- What it does: closes the middle of a slide's moving table, and lays a thin steel dust strip back onto the body at both ends.
- Datum: machine bed z = 0, table middle x = y = 0.
- Strip: 23.5 wide, 0.1 thick. It lies at z 42 on the body and arches to z 48.7 over the table's middle, coming down flat by y ±36. It slides under this part at up to 100 mm/s.
- Table: two pads, x 13.1 to 20.5 each side, y ±15, top z 51; a deck at z 46 between them. Each pad's end faces have an undercut 0.7 deep below z 44.
- Tool plates lie on the pads, so everything must stay below z 51. The body's top is z 42.
- It comes off for strip changes, without tools.
- Dry dust and chips, 0 to 40 °C.
- 1,500 a year.

Acetal suits both jobs: it slides on steel and bends without cracking. The cover is an arched shell, 40 × 58 mm with 1.2 mm walls. Its top lies at z 50.5 in the middle and falls to z 45 at the ends, so it follows the strip. Its rim stands at z 42.7, 0.7 mm above the body, and holds the strip down where it leaves the table.

Notches let the two pads through. Beside them level ribs stiffen the roof, and small feet rest on the deck.

Four tabs, 3 mm wide and 0.9 mm thick, hang from the roof between slits. Each barb bites 0.4 mm under the pad's edge. Over about 4.2 mm of free length that strains the root by 1.5 × 0.9 × 0.4 / 4.2² = 3 %, which acetal bears for occasional use. A ramp on the barb lets an end be pulled off by hand.

The mould's cavity reaches down through the notches to form the barbs' tops, so no slides are needed.

CAD program (CadQuery, mm):

```python
"""Table cover."""

from math import radians, tan
import cadquery as cq

DRAFT = 1
INSIDE_R = 0.6  # corners in the mouldings
SIDES = (1, -1)
REBATE_HALF = 12
TABLE_W, TABLE_L, TABLE_Z = 41, 58, 51
PAD_L = 30
PAD_W = 7.4
PAD_IN = TABLE_W / 2 - PAD_W
WING_Z, DECK_Z = 42.7, 46
CATCH_Z = 44
LID_W, LID_R, LID_CROWN, LID_END, LID_WALL, LID_RIB = 40, 5, 50.5, 45, 1.2, 9
SNAP_X, SNAP_W, SNAP_T, SNAP_BARB, SNAP_RAMP = 15.7, 3, 0.9, 0.5, 0.35  # the ramp lets an end go at about 40 N
SNAP_Z = CATCH_Z - SNAP_RAMP - 0.05


def lean(depth, angle=DRAFT):
    return depth * tan(radians(angle))


def slabs(points, w, h, z0, z1):
    """Upright blocks, w x h, centred on the points."""
    return cq.Workplane("XY", origin=(0, 0, z0)).pushPoints(points).rect(w, h).extrude(z1 - z0)


def lid_form(inset=0):
    """The table cover's arched outside, or the room in it."""
    w, h, r = LID_W - 2 * inset, TABLE_L - 2 * inset, LID_R - inset
    less = lean(TABLE_Z - WING_Z)
    bottom = cq.Sketch().rect(w, h).vertices().fillet(r)
    top = cq.Sketch().rect(w - 2 * less, h - 2 * less).vertices().fillet(r)
    arch = ((TABLE_L / 2) ** 2 + (LID_CROWN - LID_END) ** 2) / (2 * (LID_CROWN - LID_END))
    barrel = (
        cq.Workplane("YZ", origin=(0, 0, LID_CROWN - arch))
        .circle(arch - inset)
        .extrude(LID_W, both=True)
    )
    return (
        cq.Workplane("XY", origin=(0, 0, WING_Z))
        .placeSketch(bottom, top.moved(cq.Location(cq.Vector(0, 0, TABLE_Z - WING_Z))))
        .loft(ruled=True)
        .intersect(barrel)
        .faces(">Z")
        .edges()
        .fillet(INSIDE_R if inset else 0.9)
    )


def lid_notches():
    """Room for the two pads, with a slit on each side of the snap tabs."""
    pads = slabs([((PAD_IN + 4.9) * a, 0) for a in SIDES], 10, PAD_L + 0.2, WING_Z, TABLE_Z)
    slits = slabs(
        [(SNAP_X * a + (SNAP_W + 1.1) / 2 * b, 0) for a in SIDES for b in SIDES],
        1.1, PAD_L + 0.2 + 2 * SNAP_T, WING_Z, TABLE_Z,
    )
    return pads.union(slits)


outside, room, notches = lid_form(), lid_form(LID_WALL), lid_notches()
face = PAD_L / 2 + 0.1

# level ribs beside the pads
ribs = slabs([((LID_RIB + PAD_IN) / 2 * s, 0) for s in SIDES], PAD_IN - LID_RIB, 2 * face, LID_END, LID_CROWN + 0.05)
# feet on the deck
feet = slabs([((REBATE_HALF + PAD_IN) / 2 * s, 0) for s in SIDES], PAD_IN - REBATE_HALF, PAD_L - 2, DECK_Z, LID_CROWN - 1)

cover = outside.union(ribs).cut(room).union(feet).cut(notches)

hook = [(face + SNAP_T, WING_Z), (face + SNAP_T, 48.5), (face, 48.5), (face, SNAP_Z + SNAP_RAMP), (face - SNAP_BARB, SNAP_Z),
        (face - SNAP_BARB, SNAP_Z - 0.1), (face, WING_Z)]
for a in SIDES:
    for b in SIDES:
        cover = cover.union(
            cq.Workplane("YZ", origin=(SNAP_X * a, 0, 0))
            .polyline([(y * b, z) for y, z in hook])
            .close()
            .extrude(SNAP_W / 2, both=True)
        )

result = cover
```
